The free end of an actuator's screw turns inside a hollow rod that slides but doesn't turn. A small part on that end keeps the screw central and is the last stop if the end switch fails.

- Screw end: a pilot 7.9 mm across and 3.7 mm long, between a shoulder 10 mm across and a steel washer of 12 mm outside diameter, held by an M4 screw.
- Rod: aluminium, anodised, bore 16 mm, sliding 110 mm over the part at 44 mm/s.
- Screw speed: 1319 rpm.
- Stop: an acetal nut arrives from the shoulder's side. Its flat face runs from 13 to 15.8 mm diameter.
- Stop load: up to 900 N, rarely.
- Greased, −30 to +70 °C.
- The rod is slipped on over the part during assembly.
- 50,000 a year.

It slides on both the rod and the pilot, so I make it in acetal, which runs well on aluminium and steel with little grease. A simple ring is quick to mould.

The outside is 15.7 mm at its widest, 0.3 mm less than the rod's bore. The hole is 8.1 mm at its narrow end, and at 3.5 mm long the ring has 0.2 mm of end play. So it can stand still with the rod while the screw turns.

At the stop the nut presses outside the washer's edge, which loads the ring in shear: 900/(π × 12.5 × 3.5) = 6.5 MPa. The ring bears that; the washer behind it is bent and has to be tested.

The mould parts at the face that meets the nut, and draft runs 0.8° from there. The gate sits on a flat 0.6 mm deep in the rim, so its stub can't scrape the rod. A 0.5 mm chamfer on the far edge helps the rod over it.

The model, in build123d:

```python
"""Tip guide. Centres the screw in the rod, and stops the nut if the front switch fails."""

import math
from build123d import *

CORE_DRAFT = 2.5
GATE_FLAT = 0.6  # depth of the flat for the gate, which keeps the vestige off the rod
GUIDE_D = 15.7
GUIDE_T = 3.5
GUIDE_PILOT_D = 7.9
GUIDE_PLAY = 0.2


def slope(degrees):
    return math.tan(math.radians(degrees))


def peg(spot, root, tip, d, draft=CORE_DRAFT):
    """A drafted boss or core pin, d across at its tip."""
    way = 1 if tip > root else -1
    return Solid.make_cone(d / 2 + abs(tip - root) * slope(draft), d / 2, abs(tip - root), Plane((*spot, root), z_dir=(0, 0, way)))


with BuildPart() as guide:
    add(peg((0, 0), 0, -GUIDE_T, GUIDE_D - 0.1, 0.8))
    chamfer(guide.edges().sort_by(Axis.Z)[0], 0.5)
    add(peg((0, 0), 0, -GUIDE_T, GUIDE_PILOT_D + GUIDE_PLAY, 0.8), mode=Mode.SUBTRACT)
    with BuildSketch():  # flat for the gate
        with Locations((GUIDE_D / 2 - GATE_FLAT, 0)):
            Rectangle(GUIDE_D, GUIDE_D, align=(Align.MIN, Align.CENTER))
    extrude(amount=GUIDE_T, dir=(0, 0, -1), taper=-CORE_DRAFT, mode=Mode.SUBTRACT)

result = guide.part
```
